A robot's hull hangs at each end from a cross-member that swings on this pin. A steering wheel turns on the same pin inside the hull. Positions are from the hull end plate's outer face, outward positive.

- End plate: 8 mm aluminium, bore 40 mm, with a 2 mm chamfer outside.
- Bulkhead: 6 mm, bore 25.05 mm, from -134 to -140.
- Cross-member: two taper roller bearings of 35 mm bore, at 14 to 32 and 60 to 78, set by an M35 × 1.5 nut with a tab washer. A seal ring, 50 mm across, fills 6 to 14.
- Steering wheel: two ball bearings of 30 mm bore, with a spacing ring between them, from -129 to -73, and a 5 mm spacer to the bulkhead.
- Emergency braking bends the pin with 1,107 N m at the end plate. Tie rods pull with about 3.9 kN on the steering wheel.
- 80 a year.

Bending decides. Just outside the end plate the bearings allow only 35 mm, and 1,107 N m there makes 263 MPa. That calls for steel: 42CrMo4, turned from both ends.

The worst spot is the step up to the 50 mm collar, so I round it to 3.5 mm, a tenth of the diameter. The collar bears on the end plate, and the 40 mm seat behind it is pressed in, 0.05 tight.

Inside the hull the moment falls toward the bulkhead, and the pin slims with it: a taper from 39 to 35 mm, then 30 and 25 mm. The step at -73 is the shoulder for the steering wheel's bearings. An M20 × 1 thread at the tail takes a nut that clamps bulkhead, spacer and bearing rings against that shoulder.

The nose has the M35 × 1.5 thread and a 6 mm slot for the tab washer, so the bearing nut cannot turn. The whole pin is 243 mm long.

CAD program (FreeCAD, mm):

```python
"""Swivel pin. z points out of the hull, and z = 0 lies 5 mm outside the end plate's outer face: a position measured from that face is z + 5."""

import math
import FreeCAD as App
import Part
from FreeCAD import Vector

LEAD_IN = 0.5


class Round(tuple):
    """A filleted inside corner (r, z, radius) of a turned profile."""


def chamfered(profile):
    """The corners of a turned profile; (r, z, size) is a chamfered one."""
    corners = []
    for k, corner in enumerate(profile):
        if len(corner) == 2 or isinstance(corner, Round):
            corners.append(corner)
            continue
        r, z, size = corner
        for other in (profile[k - 1], profile[(k + 1) % len(profile)]):
            share = size / math.dist((r, z), other[:2])
            corners.append((r + (other[0] - r) * share, z + (other[1] - z) * share))
    return corners


def half_section(profile):
    """A face in the XZ plane; the profile ends in a sharp corner."""
    corners = chamfered(profile)
    points = [Vector(c[0], 0, c[1]) for c in corners]
    edges = []
    end = points[-1]
    for k, corner in enumerate(corners):
        point = points[k]
        if len(corner) == 2:
            edges.append(Part.LineSegment(end, point).toShape())
            end = point
            continue
        radius = corner[2]
        back = (points[k - 1] - point).normalize()
        ahead = (points[(k + 1) % len(points)] - point).normalize()
        half_angle = back.getAngle(ahead) / 2
        reach = radius / math.tan(half_angle)
        middle = point + (back + ahead).normalize() * (radius / math.sin(half_angle) - radius)
        arc_start, arc_end = point + back * reach, point + ahead * reach
        edges.append(Part.LineSegment(end, arc_start).toShape())
        edges.append(Part.Arc(arc_start, middle, arc_end).toShape())
        end = arc_end
    return Part.Face(Part.Wire(edges))


HULL_Y = 720
WALL_T = 8
BULKHEAD_T = 6
BULKHEAD_Y = 580
SEAT_D, SEAT_FILLET = 40, 2  # of the swivel pin
TAPER = (35, 62, 18)
TAPER_2 = 55
SEAL_D = 50
PIN_END = 84
PIN_COLLAR, PIN_FILLET = 1, 3.5
PIN_NOSE = [(SEAL_D / 2, PIN_COLLAR, LEAD_IN), Round((TAPER[0] / 2, PIN_COLLAR, PIN_FILLET)), (TAPER[0] / 2, PIN_END, 1.2), (0, PIN_END)]
TAB_SLOT_W = 6
TAB_SLOT_FLOOR = 14.5
TAB_SLOT_END = TAPER_2 + TAPER[2] - 1


def tab_slot():
    """For the tab washer's tongue, in the nose of the pin."""
    x, half_w, top = TAB_SLOT_FLOOR, TAB_SLOT_W / 2, PIN_END + 5
    left, right = Vector(x, -half_w, TAB_SLOT_END), Vector(x, half_w, TAB_SLOT_END)
    arc = Part.Arc(left, Vector(x, 0, TAB_SLOT_END - half_w), right).toShape()
    sides = Part.makePolygon([right, Vector(x, half_w, top), Vector(x, -half_w, top), left])
    return Part.Face(Part.Wire([arc] + sides.Edges)).extrude(Vector(TAB_SLOT_W, 0, 0))


HUB_GAP = 5
WALL_FACE, BULKHEAD_FACE = -HUB_GAP, BULKHEAD_Y + BULKHEAD_T - HULL_Y - HUB_GAP
BALL_6006 = (30, 55, 13)
BALL_CORNER = 1
WHEEL_GAP = 5
WHEEL_L = 56
PIN_SHOULDER, PIN_TAIL = BULKHEAD_FACE + WHEEL_GAP + WHEEL_L, BULKHEAD_FACE - BULKHEAD_T + 1
NUT_RELIEF = 9.2
SWIVEL_PIN = [(0, PIN_TAIL - 15), (10, PIN_TAIL - 15, 1), (10, PIN_TAIL - 2.5), (NUT_RELIEF, PIN_TAIL - 2.5), (NUT_RELIEF, PIN_TAIL), (12.5, PIN_TAIL, LEAD_IN), (12.5, BULKHEAD_FACE + 1),
              (BALL_6006[0] / 2, BULKHEAD_FACE + 1, LEAD_IN), Round((BALL_6006[0] / 2, PIN_SHOULDER, BALL_CORNER)), (17.5, PIN_SHOULDER), (SEAT_D / 2 - 0.5, WALL_FACE - WALL_T - 2),
              (SEAT_D / 2 + 0.025, WALL_FACE - WALL_T), Round((SEAT_D / 2 + 0.025, WALL_FACE, SEAT_FILLET)), (SEAL_D / 2, WALL_FACE, LEAD_IN), *PIN_NOSE]

pin = half_section(SWIVEL_PIN).revolve(Vector(0, 0, 0), Vector(0, 0, 1), 360)
pin = pin.cut(tab_slot())

result = pin
Part.show(result)
```
